The front idler of a tracked patrol robot slides fore and aft, and this part, fixed to the hull's flat side, guides it and bears its recoil. The jacking axis lies 21 mm off the hull, and wheels run 42 mm off it. Two 14 mm rods slide 32 mm above and below that axis, in flanged bushes 16 mm outside and 12 mm long, one at each end. On the axis sits a die spring for a 40 mm hole, 55 mm long as fitted. It pushes forward a 20 mm cup whose 44 mm flange is cut to a 40 mm square and must land solid after 14 mm of recoil. The spring gives 1,260 N at rest and 3,220 N at full recoil; a collision puts 4,300 N on the idler, 64 mm outboard of the rods. Mud and spray reach everything. Yearly need: 120.

One piece has to hold two rods, a spring and a stop in line, so I mill it from 6061 flat bar, 110 x 35 x 64 mm, and anodise it. The 35 mm leave 7 mm to the wheels. A 40 mm spring hole does not fit inside that thickness: it keeps 1 mm of metal toward the hull and breaks out on the other side. The cup's flange stands 6 mm out there, and the spring nearly as far, so only 1 mm of those 7 is left between them and the wheels: they clear, but with little to spare for grit or for a wheel that a collision tilts.

A 7 mm rear wall seats the spring, and the cup passes it through a 20.5 mm hole. The spring's front end then lies at 62 mm. A 40.5 mm slot with its floor at 48 mm keeps the cup from turning, and catches the corners of its flange after 14 mm.

The 64 mm length puts the bushes about 53 mm apart. The collision's 275 N m become 5.2 kN there, 2.6 kN a bush. Four M8 threads, 22 mm deep, face the hull, so the screws go in from inside.

The part in CadQuery (millimetres):

```python
"""Jack block. It guides the rods and the cup, and seats the recoil spring.
Drawn about the jacking axis, from the block's rear face: z points forward, x runs up and down, y points away from the hull."""

import cadquery as cq

RECOIL = 14
GUIDE_Y = 211
GUIDE_PITCH = 64
GUIDE_BUSH = (14, 16, 12, 22, 1)
JACK_BLOCK = (110, 35, 64)
JACK_WALL = 7
JACK_BOLTS, JACK_BOLT_HOLE = (44, 94), 22
RECOIL_HOLE, RECOIL_SPRING_L = 40, 55  # ISO 10243 die spring, 64 long, 140 N/mm: 1260 N at rest, 3220 N at full recoil (23 mm of the 24 allowed)
CUP_D = 20
CUP_PLAY = 0.5
CUP_SEAT = JACK_WALL + RECOIL_SPRING_L
CUP_STOP = CUP_SEAT - RECOIL  # the floor of the block's slot, on which the corners of the cup's flange land
JACK_SLOT = RECOIL_HOLE + CUP_PLAY
HULL_Y = 190


height, thickness, length = JACK_BLOCK
slot = cq.Workplane("XY", origin=(0, 0, CUP_STOP)).box(
    JACK_SLOT, 2 * thickness, length, centered=(True, True, False)
)
spring_hole = cq.Workplane("XY", origin=(0, 0, JACK_WALL)).circle(RECOIL_HOLE / 2).extrude(length)

block = (
    cq.Workplane("XY")
    .box(height, thickness, length, centered=(True, False, False))
    .translate((0, HULL_Y - GUIDE_Y, 0))
    .cut(slot)
    .cut(spring_hole)
    .copyWorkplane(cq.Workplane("XY"))
    .pushPoints([(-GUIDE_PITCH / 2, 0), (GUIDE_PITCH / 2, 0)])
    .circle(GUIDE_BUSH[1] / 2)
    .cutThruAll()
    .copyWorkplane(cq.Workplane("XY"))
    .circle((CUP_D + CUP_PLAY) / 2)
    .cutBlind(JACK_WALL)
    .copyWorkplane(cq.Workplane("XZ", origin=(0, HULL_Y - GUIDE_Y, length / 2)))
    .rarray(JACK_BOLTS[1], JACK_BOLTS[0], 2, 2)
    .circle(8 / 2)
    .cutBlind(-JACK_BOLT_HOLE)
)

result = block
```
